- Covers the amplifier box on top of a factory tool, against oil mist and knocks.
- The box is 24 mm wide and 50.4 long. Its opening, 19.2 x 39, is centred 25.7 mm from the front end.
- A rubber gasket of the same outline lies on the rim, 0.5 mm thick and 0.4 when squeezed.
- Four 2.9 mm holes run down through the box, 9 mm either side of the middle, 3 and 47.3 from the front. M2.5 threads, 5.5 deep, begin 13.6 mm below the rim.
- A cable duct stands 0.3 mm behind the box's rear end, so nothing may overhang there.
- The lid comes off for service.
- Yearly need: 300, in a machine shop with little money for tooling.

At 300 a year a lid milled from 6061-T6 bar needs no tool of its own. It has the box's outline, 24 x 50.4, with no overhang towards the duct.

The underside is one flat face. It presses the gasket evenly round the opening and needs no work beyond facing and the breaking of its edges. The top is arched on a 32 mm radius to 5.5 mm in the middle, with the long edges rounded 2.5, so oil runs off. So that hands don't catch, each end is one open step, 1.6 mm high and right across the lid, and every outer edge is broken by 0.3. A closed 5.3 mm seat round each screw head would leave walls of only 12 − 9 − 2.65 = 0.35 mm at the sides, 0.35 at the front and 0.45 at the rear, which a knock bends into burrs. One straight pass of the mill makes a step, 3 + 2.65 = 5.65 mm long at the front and 3.1 + 2.65 = 5.75 at the rear. The round screw heads stand open on it, with their tops at 1.6 + 2.5 = 4.1 mm, below the 5.5 of the middle. Under the long sides the broken edge leaves the gasket 2.4 − 0.3 = 2.1 mm of rim.

The same four screws hold lid and box. Their heads sit on the steps, only 1.6 mm above the underside. With M2.5 x 20 screws that leaves 20 − 1.6 − 0.4 − 13.6 = 4.4 mm in the threads, clear of their ends at 5.5. The solid middle, 39 mm long, stays stiff between the screws, which stand 44 mm apart along the lid. The steps are short enough to hold the gasket down: with 5 N/mm² in the rubber, the free edge of the longer one lifts by 5 × 5.75⁴ / (8 × 69 000 × 1.6³ / 12) = 0.03 mm, which leaves 0.07 of the 0.1 mm squeeze there and more beside the opening.

CAD program (build123d, mm):

```python
"""Box lid."""

import math
from build123d import *

DECK_W = 24
CLEAR = {2.5: 2.9, 3: 3.4, 4: 4.5, 6: 6.6, 8: 9}
CROWN_R, EDGE_R, SMALL_HEAD_D = 32, 2.5, 5.3
BOX_L = 50.4
LID_H = 5.5
BOX_SCREWS, LID_SEAT = [(x, y) for x in (-9, 9) for y in (3, 47.3)], 1.6
STEP_FRONT, STEP_REAR = BOX_SCREWS[0][1] + SMALL_HEAD_D / 2, BOX_SCREWS[1][1] - SMALL_HEAD_D / 2  # the lid has its full height between these
EDGE_BREAK = 0.3  # off every outer edge, so that hands don't catch


def crown_section(width, bottom, top):
    """A cover's section across y: upright sides, an arched top and rounded edges."""
    side = top - CROWN_R + math.sqrt(CROWN_R**2 - (width / 2) ** 2)
    with BuildSketch(Plane.XZ) as section:
        with BuildLine():
            Polyline((-width / 2, side), (-width / 2, bottom), (width / 2, bottom), (width / 2, side))
            ThreePointArc((width / 2, side), (0, top), (-width / 2, side))
        make_face()
        fillet(section.vertices().group_by(Axis.Y)[-1], EDGE_R)
    return section.sketch


with BuildPart() as middle:
    extrude(crown_section(DECK_W, LID_SEAT / 2, LID_H), STEP_REAR - STEP_FRONT, dir=(0, 1, 0))
    along = middle.edges().group_by(Axis.Y)
    chamfer([*along[0], *along[-1]], EDGE_BREAK)

with BuildPart() as piece:
    Box(DECK_W, BOX_L, LID_SEAT, align=(Align.CENTER, Align.MIN, Align.MIN))  # its ends are the open steps under the screw heads
    chamfer(piece.edges(), EDGE_BREAK)
    with Locations((0, STEP_FRONT)):
        add(middle.part)
    with Locations(BOX_SCREWS):
        Hole(CLEAR[2.5] / 2)

result = piece.part
```
